This part closes the rear of a cutting carriage and carries what hangs behind it; 300 are needed a year. Heights z and depths y (rearward) count from the machine's datum, x from the carriage's middle. A shelf ends at y = 85 with M5 threads at x = -30 and 30, z = 212. The cover's side plates lie at x = ±77.5, each with an M4 screw at y = 70, z = 372. The cover's top has its underside at z = 423.5, and its side flanges hang to z = 400. A cable-chain bracket takes M5 screws at x = -58 and -14, z = 312, and pulls with 50 N, 85 mm behind. A gas deck takes M5 screws at x = -10 and 37, z = 405. At either end of travel a 12 mm buffer hits the side at y = 82, z = 171, with 540 N. Cables enter through two 26 mm grommets, and a terminal strip has screws 60 mm apart.

The buffers decide the form. They strike at the corner between side and rear wall, so the blow runs into the plane of the rear wall and on to the shelf. I use 3 mm DC01, bent into a shallow channel 155 mm wide with flanges 30 mm deep. It starts at z = 158, 7 mm below the buffer's edge.

The chain bracket's pull is mild: 50 x 85 over a 143 mm wide web gives 20 MPa, even without the flanges.

The flanges stop at z = 397, 3 mm under the cover's own, while the web runs on to 423 and closes the gap below the top, but for a slot 6 mm wide and 26 mm high at either side.

Brackets and side plates screw into clinch nuts, since nobody can hold a nut inside once the cover is on. The terminal strip's light screws go into M3 threads in the sheet. The grommets sit at x = ±52, z = 372. The part is powder-coated with its nut holes and M3 threads masked.

The part in CadQuery (millimetres):

```python
"""Lifter back."""

import cadquery as cq

SHEET = 1.5
PLATE = 12                          # truck plates, carriage plate and shelf
RAIL_BED = 38
ROD_Z = 36
BEAM_BED = 186
GROMMET_D = 26
ROLLER_W = 16
SPACER_L = 14
TRUCK_Z0 = ROD_Z + ROLLER_W / 2 + SPACER_L
TRUCK_Z1 = TRUCK_Z0 + PLATE
CAR_HALF = 77.5
SHELF_Z1 = BEAM_BED + TRUCK_Z1 - RAIL_BED
SHELF_Z = SHELF_Z1 - PLATE / 2
SHELF_REAR = (-30, 30)
HOOD_Y1 = 88
HOOD_Z1 = 425
SIDE_BACK_SCREW = (70, 372)
BACK_T, BACK_Z0, BACK_FLANGE_Y, BACK_FLANGE_Z = 3, 158, 58, 397
BACK_GROMMETS = [(-52, 372), (52, 372)]
STRIP_AT = (4, 350)
ARM_SCREWS = [(-58, 312), (-14, 312)]
DECK_SCREWS = [(-10, 405), (37, 405)]
CLEAR = {3: 3.4, 4: 4.5, 5: 5.5, 6: 6.6, 8: 9, 10: 11}
CLINCH = {4: (5.4, 7.9), 5: (6.4, 8.7)}


def channel_block(half, y1, r):
    """A block from the flange edge to y1, with its two rear upright edges rounded."""
    return (
        cq.Workplane("XY", origin=(0, BACK_FLANGE_Y, BACK_Z0))
        .box(2 * half, y1 - BACK_FLANGE_Y, BACK_FLANGE_Z - BACK_Z0, centered=(True, False, False))
        .edges("|Z").edges(">Y").fillet(r)
    )


def back_holes(points, d):
    return cq.Workplane("XZ", origin=(0, HOOD_Y1, 0)).pushPoints(points).circle(d / 2).extrude(BACK_T)


def strip_screws():
    return [(STRIP_AT[0] + k * 30, STRIP_AT[1]) for k in (-1, 1)]


web = CAR_HALF - 2 * BACK_T
back = (
    cq.Workplane("XY", origin=(0, HOOD_Y1 - BACK_T, BACK_Z0))
    .box(2 * web, BACK_T, HOOD_Z1 - SHEET - 0.5 - BACK_Z0, centered=(True, False, False))
)
side_holes = (
    cq.Workplane("YZ")
    .pushPoints([SIDE_BACK_SCREW])
    .circle(CLINCH[4][0] / 2)
    .extrude(CAR_HALF, both=True)
)

result = (
    channel_block(CAR_HALF, HOOD_Y1, 2 * BACK_T)
    .cut(channel_block(CAR_HALF - BACK_T, HOOD_Y1 - BACK_T, BACK_T))
    .union(back)
    .cut(back_holes([(x, SHELF_Z) for x in SHELF_REAR], CLEAR[5]))
    .cut(back_holes(ARM_SCREWS + DECK_SCREWS, CLINCH[4][0] if 5 not in CLINCH else CLINCH[5][0]))
    .cut(back_holes(strip_screws(), 3))
    .cut(back_holes(BACK_GROMMETS, GROMMET_D))
    .cut(side_holes)
)
```
